A roller plunger limit switch has to stand upright beside a machine slide and trip at a point the fitter can set. Please design what holds it.

Take the milled seat and the switch's back face as datums. The switch is 28 mm wide. Its two M4 screws pass right through it from the front and stand 5 mm out of its back, 9 mm left and right of its centreline, at 39.5 and 77.5 mm above the seat. The seat has two M5 threads on the same centreline, 17 and 31 mm behind the back face. The slide travels parallel to the back face, and the trip point must shift at least 5 mm either way along it. The roller's force is small. There is oil mist and the odd steel sliver. We use 360 a year.

The switch needs an upright face and a foot at right angles to it, which is what a rolled angle is. A 30 mm length sawn from 100 x 50 x 8 S235 angle, with its legs trimmed to 90 and 40, leaves only slots, threads and a strip of its root to cut, and is a little wider than the 28 mm switch.

The 90 mm leg stands against the switch's back, with M4 threads at the two given heights. The screws reach 5 mm into the 8 mm wall, which gives them 7 turns, so no nuts are needed behind.

The foot has two slots, 17.5 long and 5.5 wide, over the M5 threads. They run along the slide's travel and give 6 mm either way, against the 5 asked. Two screws in line across the travel keep the bracket from turning as it is set. A rolled angle has a root radius of about 8 mm, which runs out 16 mm behind the switch's back face. The nearer screw's 8.5 mm head reaches in to 12.75 mm, and would ride up on the root by 0.7 mm. So the root is milled level with the foot's top from 12 mm behind the back face outward, over the full 30 mm. The bracket is tumbled to take off the burrs, then blackened against the oil and damp.

CAD program (CadQuery, mm):

```python
"""Switch bracket."""

import cadquery as cq

CLEAR = {3: 3.4, 4: 4.5, 5: 5.5, 6: 6.6, 8: 9, 10: 11, 16: 18}  # ISO 273
SWITCH_HOLES = ((-9, 44), (9, 82))
SWITCH_TAP = 4
DECK_PAD_T = 4.5  # the milled seat lies this far above the level that the switch's heights start from
SWITCH_ANGLE_W = 40
SWITCH_ANGLE_H = 90
SWITCH_ANGLE_WALL = 8
SWITCH_ANGLE_R = 8
SWITCH_ANGLE_LEVEL = 12
SWITCH_ANGLE_LONG = 30
SWITCH_ANGLE_SLOTS = (17, 31)  # the slots set the trip point
SWITCH_ANGLE_SLOT = 17.5

# A length of angle that lies on z = 0, about its middle
piece = (
    cq.Workplane("YZ")
    .polyline([
        (0, 0),
        (SWITCH_ANGLE_W, 0),
        (SWITCH_ANGLE_W, SWITCH_ANGLE_WALL),
        (SWITCH_ANGLE_WALL, SWITCH_ANGLE_WALL),
        (SWITCH_ANGLE_WALL, SWITCH_ANGLE_H),
        (0, SWITCH_ANGLE_H),
    ])
    .close()
    .extrude(SWITCH_ANGLE_LONG / 2, both=True)
    .edges(cq.selectors.NearestToPointSelector((0, SWITCH_ANGLE_WALL, SWITCH_ANGLE_WALL)))
    .fillet(SWITCH_ANGLE_R)  # the rolled root
)

# the root is milled level with the foot, so that the nearer screw's head lies flat
milled = (
    cq.Workplane("XY", origin=(0, SWITCH_ANGLE_LEVEL, SWITCH_ANGLE_WALL))
    .box(2 * SWITCH_ANGLE_LONG, SWITCH_ANGLE_W, SWITCH_ANGLE_R, centered=(True, False, False))
)

slots = (
    cq.Workplane("XY")
    .pushPoints([(0, y) for y in SWITCH_ANGLE_SLOTS])
    .slot2D(SWITCH_ANGLE_SLOT, CLEAR[5])
    .extrude(SWITCH_ANGLE_WALL)
)

# Tapped right through the wall
holes = (
    cq.Workplane("XZ")
    .pushPoints([(x, z - DECK_PAD_T) for x, z in SWITCH_HOLES])
    .circle(SWITCH_TAP / 2)
    .extrude(-SWITCH_ANGLE_WALL)
)

result = piece.cut(milled).cut(slots).cut(holes)
```
